When a hoist has wound its gripper fully up, four posts on the gripper meet four rubber cushions under the hoist and steady it for travel. Heights are from the top of the gripper plate.

- The gripper plate is 8 mm thick and has a 5.5 mm hole under each post.
- The cushion is 20 mm across. Its face is at 53 mm when the gripper is home.
- A plastic cover is lowered over the finished gripper. Its top lies between 48 and 50 mm and has a 16 mm hole for each post. The cushions must not touch it.
- All four posts must meet their cushions together, so that the gripper stays level.
- If the drive runs on at its peak of 40 N m, full reels of 38 mm radius pull with 40 / 0.038 = 1,053 N, or 263 N a post.
- 1,200 posts a year.

The post's upper part has to pass a 16 mm hole in the cover, and one screw from below holds it without a foot, so it is a plain cylinder. I make it 14 mm across, which leaves 1 mm all round in the hole.

Its length of 53 mm is the size that counts. It brings the top 3 mm above the cover, so the cushion meets metal only, and four equal posts keep the gripper level. Both ends are therefore faced on the lathe.

At 263 N the end presses on the rubber with 263 / 154 = 1.7 MPa, and the post itself is hardly loaded. Aluminium 6061-T6 is strong enough and keeps the hanging weight down.

An M5 thread, 12 mm deep, takes a screw from under the plate. The edges are broken by 0.4 mm so that they don't cut the cushion.

The part in build123d (millimetres):

```python
"""Cushion post."""

from build123d import *

HOIST_FLOOR_Z = 446
CUSHION_H = 9
GRIP_Z = 376
GRIP_T = 8
GRIP_TOP = GRIP_Z + GRIP_T
UP = (0, 0, 1)
FAR = (0, 1, 0)
RIGHT = (1, 0, 0)
CENTRE = [(0, 0)]
CUT = Mode.SUBTRACT


def outline(points):
    """A sketch through corners (x, y) or (x, y, radius)."""
    with BuildSketch() as sketch:
        Polygon(*[p[:2] for p in points], align=None)
        for x, y, *radius in points:
            if radius:
                fillet(sketch.vertices().sort_by_distance((x, y, 0))[0], radius[0])
    return sketch.sketch


def push(sketch, span, axis="Z", mode=Mode.ADD):
    """Extrudes a sketch over a span. Its coordinates are y, z along X; x, z along Y; x, y along Z."""
    start, end = sorted(span)
    plane, way = {"X": (Plane.YZ.offset(start), RIGHT), "Y": (Plane.XZ.offset(-start), FAR), "Z": (Plane.XY.offset(start), UP)}[axis]
    extrude(plane * sketch, end - start, dir=way, mode=mode)


def rod(diameter, span, at=CENTRE, axis="Z", mode=Mode.ADD):
    with BuildSketch() as sketch:
        with Locations(*at):
            Circle(diameter / 2)
    push(sketch.sketch, span, axis, mode)


def holes(diameter, span, at=CENTRE, axis="Z"):
    rod(diameter, span, at, axis, CUT)


def turned(profile, mode=Mode.ADD):
    """Revolves corners (radius, z) about z."""
    revolve(Plane.XZ * outline(profile), Axis.Z, mode=mode)


def stepped(start, *steps, lead=0.4):
    """A shaft along z from start, in steps (diameter, up to z), with a lead-in at both ends."""
    profile, z = [], start
    for diameter, end in steps:
        profile += [(diameter / 2, z), (diameter / 2, end)]
        z = end
    first, last = profile[0][0], profile[-1][0]
    turned([(0, start), (first - lead, start), (first, start + lead), *profile[1:-1], (last, z - lead), (last - lead, z), (0, z)])


with BuildPart() as part:
    stepped(0, (14, HOIST_FLOOR_Z - CUSHION_H - GRIP_TOP))
    holes(5, (0, 12))

result = part.part
```
